A mower deck is a shallow steel box, open below, whose 31 mm high inside is to become a watertight duct for motor leads; this plate closes it, above the blades, and 50 are needed a year. With x outward from the mower's middle and y forward, the box is clear from x = 67 to 989 and y = ±186 mm, less 6 mm square in each corner, where a bar stands, and a spring pocket up to x = 92, y = ±50 mm. Tubes of 127 mm outside and 119 mm inside diameter stand on the plate round the shafts at (176, 82), (528, −82) and (880, 82); 18 mm posts pass through it on a 184 mm circle round each shaft, at 45° to the axes, and at (111, −147), (593, 147) and (945, −147); leads drop in at (311, 82), (528, 53), (745, 82) and (342, −112) and must be reached by hand.

The plate has to be welded tight all round, so I fit it closely to the box's inside and notch it for the corner bars and the spring pocket. At the full 922 x 372 mm it would have no play at all, and a folded box that comes out half a millimetre small wouldn't take it. So every outer edge, those of the notches included, is set back 0.5 mm, which makes the plate 921 x 371 mm; the weld fills that gap. It is 3 mm S235, laser-cut flat: the posts tie it to the deck at fifteen places, so it needs no ribs.

The shaft openings are 119 mm, equal to the tubes' bore. Each tube then stands on a 4 mm ledge that can be welded without a break. The posts get 18.4 mm holes, a close fit for their welds.

Once it is welded in, nobody can reach the leads from above. Four 70 mm hand holes, a size that standard rubber plugs close, lie under the three motor leads and beside the fourth entry. Sharp, as the laser leaves them, their edges would cut fingers and leads, so they are broken by 0.4 mm on both faces before the plate is welded in.

CAD program (CadQuery, mm):

```python
"""Deck floor."""

import math
import cadquery as cq

SIDES = (1, -1)  # front, rear


def ring(pcd, count, first=0, centre=(0, 0)):
    """Hole centres on a pitch circle."""
    turns = [math.radians(first + 360 * k / count) for k in range(count)]
    return [(centre[0] + pcd / 2 * math.cos(a), centre[1] + pcd / 2 * math.sin(a)) for a in turns]


def sin(degrees):
    return math.sin(math.radians(degrees))


def cos(degrees):
    return math.cos(math.radians(degrees))


ROTOR_PITCH = 352
STAGGER = 82
FOLD_X = 1.5 * ROTOR_PITCH
ROTORS = [(FOLD_X - ROTOR_PITCH, STAGGER, 0), (FOLD_X, -STAGGER, 90), (FOLD_X + ROTOR_PITCH, STAGGER, 180)]  # x, y and the direction in degrees from the shaft to its motor's lead
PAN_IN = 63
PAN_OUT = 993
PAN_HALF = 190
PAN_T = 4
PAN_FLOOR_T = 3
PAN_CORNER = 10
POCKET_X = 92
PAN_CORNERS = [(x, k * (PAN_HALF - PAN_CORNER / 2)) for x in (PAN_IN + PAN_CORNER / 2, PAN_OUT - PAN_CORNER / 2) for k in SIDES]
MOTOR_BOLTS = ring(184, 4, 45)
CONDUIT_R = 135
CONDUITS = [(x + CONDUIT_R * cos(a), y + CONDUIT_R * sin(a)) for x, y, a in ROTORS]
DRIVE_BOX_AT = (342, -112)
SPINDLE_TUBE_D, SPINDLE_TUBE_WALL = 127, 4  # shuts the deck's cable duct off from each shaft
HAND_HOLE_D, HAND_HOLES = 70, CONDUITS + [(DRIVE_BOX_AT[0], -80)]  # in the duct's floor
STRIP_Y = STAGGER + MOTOR_BOLTS[0][1]
STRIP_X = [x + k * MOTOR_BOLTS[0][0] for (x, _, _), k in zip(ROTORS, (-1, 1, 1))]
MAT_BOLTS = [(x, k * STRIP_Y) for k in SIDES for x in STRIP_X]
MOTOR_HOLES = [(x + u, y + v) for x, y, _ in ROTORS for u, v in MOTOR_BOLTS]
DECK_POST_D = 18
DECK_POSTS = MOTOR_HOLES + [p for p in MAT_BOLTS if min(math.dist(p, q) for q in MOTOR_HOLES) > 1]
TAB_HALF = 50
WELD_GAP = 0.5  # all round the plate, so that a box folded slightly small still takes it; the weld fills it
EDGE_BREAK = 0.4  # round the hand holes, on both faces

floor = (
    cq.Workplane("XY")
    .moveTo((PAN_IN + PAN_OUT) / 2, 0)
    .rect(PAN_OUT - PAN_IN - 2 * (PAN_T + WELD_GAP), 2 * (PAN_HALF - PAN_T - WELD_GAP))
    .extrude(PAN_FLOOR_T)
    .moveTo(0, 0)
    .rect(2 * (POCKET_X + WELD_GAP), 2 * (TAB_HALF + WELD_GAP))
    .cutBlind(PAN_FLOOR_T)
    .pushPoints(PAN_CORNERS)
    .rect(PAN_CORNER + 2 * WELD_GAP, PAN_CORNER + 2 * WELD_GAP)
    .cutBlind(PAN_FLOOR_T)
    .pushPoints(HAND_HOLES)
    .circle(HAND_HOLE_D / 2)
    .cutBlind(PAN_FLOOR_T)
    .edges("%CIRCLE")
    .chamfer(EDGE_BREAK)
    .pushPoints([r[:2] for r in ROTORS])
    .circle(SPINDLE_TUBE_D / 2 - SPINDLE_TUBE_WALL)
    .cutBlind(PAN_FLOOR_T)
    .pushPoints(DECK_POSTS)
    .circle((DECK_POST_D + 0.4) / 2)
    .cutBlind(PAN_FLOOR_T)
)

result = floor
```
